This sleeve is the inner metal of a rubber bush at the lower end of a car damper. An M12 bolt, tightened to 40 kN, clamps it to the wheel carrier; measured from the damper's axis, the carrier's face is 34 mm to one side and the bolt head bears 22 mm to the other. A 6 mm layer of rubber, bonded to it over 31 mm centred on that axis, fills the space to a surrounding shell of 35 mm bore, and passes on up to 5 kN across the bolt. It works in salt spray, and 4,000 are needed a year.

The two faces set the length at 56 mm, and the shell less two layers of rubber sets the outside at 23 mm. A 12.2 mm bore clears the bolt.

The load acts to one side of the carrier, so the sleeve bends. Beside the foot the lever is 31 mm, and 5,000 × 31 over a section modulus of 1,100 mm³ gives 141 MPa. The clamp adds 40,000 / 299 = 134 MPa. At 275 MPa in all, S355 would leave little margin, so I use 42CrMo4.

A flange 42 mm across and 3 mm thick gives a broader foot on the carrier, with a 1 mm fillet where it meets the barrel. The plain end has a 1 mm chamfer. The piece is turned from bar in line with its bore and zinc-plated against the salt.

CAD program (FreeCAD, mm):

```python
"""Eye sleeve."""

import FreeCAD as App
import Part
from FreeCAD import Vector

SLEEVE_D, SLEEVE_BORE, SLEEVE_OUT, SLEEVE_IN, FLANGE_D, FLANGE_T = 23, 12.2, 22, 34, 42, 3  # bore for the car's M12 bolt

face = FLANGE_T - SLEEVE_IN


def circles(shape, radius, z):
    """Circular edges of the given radius at height z."""
    return [
        e
        for e in shape.Edges
        if isinstance(e.Curve, Part.Circle)
        and abs(e.Curve.Radius - radius) < 1e-4
        and abs(e.Curve.Center.z - z) < 1e-4
    ]


# flange
flange = Part.makeCylinder(FLANGE_D / 2, FLANGE_T, Vector(0, 0, -SLEEVE_IN))
flange = flange.makeChamfer(
    0.5, circles(flange, FLANGE_D / 2, -SLEEVE_IN) + circles(flange, FLANGE_D / 2, face)
)

# sleeve, rounded into the flange
sleeve = flange.fuse(Part.makeCylinder(SLEEVE_D / 2, SLEEVE_OUT - face, Vector(0, 0, face)))
sleeve = sleeve.makeFillet(1, circles(sleeve, SLEEVE_D / 2, face))
sleeve = sleeve.makeChamfer(1, circles(sleeve, SLEEVE_D / 2, SLEEVE_OUT))

# bore
sleeve = sleeve.cut(
    Part.makeCylinder(SLEEVE_BORE / 2, SLEEVE_IN + SLEEVE_OUT + 2, Vector(0, 0, -SLEEVE_IN - 1))
)
sleeve = sleeve.makeChamfer(0.5, circles(sleeve, SLEEVE_BORE / 2, SLEEVE_OUT))

result = sleeve
Part.show(result)
```
